A countershaft between two toothed belts needs a fixed axle that also tensions one belt, by moving the countershaft's centre up to 1 mm either way along the line of the pulleys. Heights count from the boss that it stands on, 24 mm across. The boss has an M6 thread, 12.5 mm deep, 1 mm to the side of that line. Two 6801 bearings (12 x 21 x 5) have their inner rings at 2.5 to 7.5 and 33.5 to 38.5 mm, with a loose spacer between them. The belt pulls with up to 590 N at 22.5 mm, and the other one the opposite way with up to 200 N at -2 mm. A deck lies from 69 to 79 mm with a 16 mm hole over the axle, and the fitter can reach it only from above that deck. One per robot, 400 a year.

The thread lies 1 mm off the line, so I bore the axle 1 mm off its own centre. Turning it about the M6 screw then swings the bearings toward or away from the other pulley, and tightening the screw locks it. No slide is needed.

The axle is 88 mm long, so that two flats, 10 mm across, stand above the deck for an ordinary spanner. The long screw goes right through it. The deck's hole only clears the axle, so both belts bend it from the boss: 590 x 20 + 200 x 4.5 = 12,700 N mm just under the lower bearing. A 12 mm shaft with a 6.6 mm hole, 1 mm off centre, has at least 135 mm³, which gives 94 MPa, easy for C45.

A 20 mm foot spreads the clamping on the boss, and a 14.5 mm shoulder sets the lower bearing at 2.5 mm. A circlip groove just above the upper bearing holds the set together before it goes in. It is turned, then bored off centre, milled for the flats and blackened.

The model, in OpenSCAD:

```openscad
// Idler axle.

$fn = 96;

eps = 0.01;

LEAD_IN = 0.5;
CLEAR_6 = 6.6;  // clearance hole for M6

ECCENTRIC = 1;
IDLER_RACES = [2.5, 33.5];
AXLE_L = 88;
AXLE_FLATS = 10;
AXLE_FLATS_Z = 80;
AXLE_GROOVE = [11.5, 38.55, 39.65];  // groove for a DIN 471 circlip
AXLE_PROFILE = [
    [0, 0],
    [10, 0],
    [10, 1.2],
    [7.25, 1.2],
    [7.25, IDLER_RACES[0]],
    [5.99, IDLER_RACES[0]],
    [5.99, AXLE_L - LEAD_IN],
    [5.99 - LEAD_IN, AXLE_L],
    [0, AXLE_L]
];

// A ring about the z axis, from z0 to z1
module sleeve(bore, d, z0, z1) {
    translate([0, 0, z0])
        difference() {
            cylinder(d = d, h = z1 - z0);
            translate([0, 0, -eps])
                cylinder(d = bore, h = z1 - z0 + 2 * eps);
        }
}

module axle() {
    difference() {
        rotate_extrude()
            polygon(AXLE_PROFILE);

        sleeve(AXLE_GROOVE[0], 14, AXLE_GROOVE[1], AXLE_GROOVE[2]);

        // Flats at the top end
        for (side = [1, -1])
            translate([side * (AXLE_FLATS / 2 + 2) - 2, -7, AXLE_FLATS_Z])
                cube([4, 14, AXLE_L]);

        // Eccentric through bore
        translate([0, ECCENTRIC, -eps])
            cylinder(d = CLEAR_6, h = AXLE_L + 2 * eps);
    }
}

axle();
```
